- Turns a small gear motor's rotation into the pull that closes a gripper, and must hold when power is off. Distances run from the motor's front face.
- Motor: 0.12 N m peak; 3 mm shaft, 10.3 mm long, with a flat from 4 mm on. Mounting screw heads reach 4.5 mm. A side opening at 8 mm gives access for a key.
- Two thrust bearings, 5 x 10 x 4 mm, at 13 to 17 and 20 to 24 mm, on either side of a fixed web. An M5 lock nut sits in front, to 30.2 mm.
- Brass travelling nut, M5 x 0.8: its rear end moves from 31.6 mm (closed) to 40.4 mm (open). A rod blocks its thread 16.7 mm from that end.
- Room around the motor shaft: 13 mm bore.
- Axial load up to 230 N, both ways; dry, greased. 300 a year.

The 0.8 mm pitch gives a lead angle of about 3.3°, well below the friction angle of steel on brass, so the grip stays shut without power.

The screw is turned from 303 stainless, which cuts a clean thread. The thread is cut while the full bar still backs it, and the hub is turned afterwards.

The hub is 9 mm across and 8 mm long. It starts 0.5 mm clear of the motor's screw heads, and its front shoulder pulls on the rear bearing. With the lock nut against the other bearing, axial load goes into the web and never into the motor. The motor's shaft enters a 3 mm bore, 5.5 mm deep, and an M2.5 set screw on its flat passes on torque.

Overall length is 42 mm. Closed, the tip stops 1.3 mm short of the rod; open, 6.6 mm of thread, about eight turns, stays in the nut. At 230 N the M5 core carries about 18 MPa.

The model, in CadQuery:

```python
"""Lead screw. z runs from the hub's rear face, 5 mm in front of the motor's front face, towards the tip."""

import cadquery as cq

SHAFT_D = 3
LEAD_HUB = 8
LEAD_LENGTH = 42
LEAD_D = 5
SET_SCREW_Z = 3
HUB_DEPTH = 5.5

piece = (
    cq.Workplane("XY")
    .circle(9 / 2)
    .extrude(LEAD_HUB)
    .edges("%CIRCLE")
    .chamfer(0.3)
    .faces(">Z")
    .workplane()
    .circle(LEAD_D / 2)
    .extrude(LEAD_LENGTH - LEAD_HUB)
    .faces(">Z")
    .edges()
    .chamfer(0.5)
    .faces("<Z")
    .workplane()
    .hole(SHAFT_D, HUB_DEPTH)
)

set_screw = cq.Workplane("XZ", origin=(0, 4.5, SET_SCREW_Z)).circle(2.5 / 2).extrude(4)

result = piece.cut(set_screw)
```
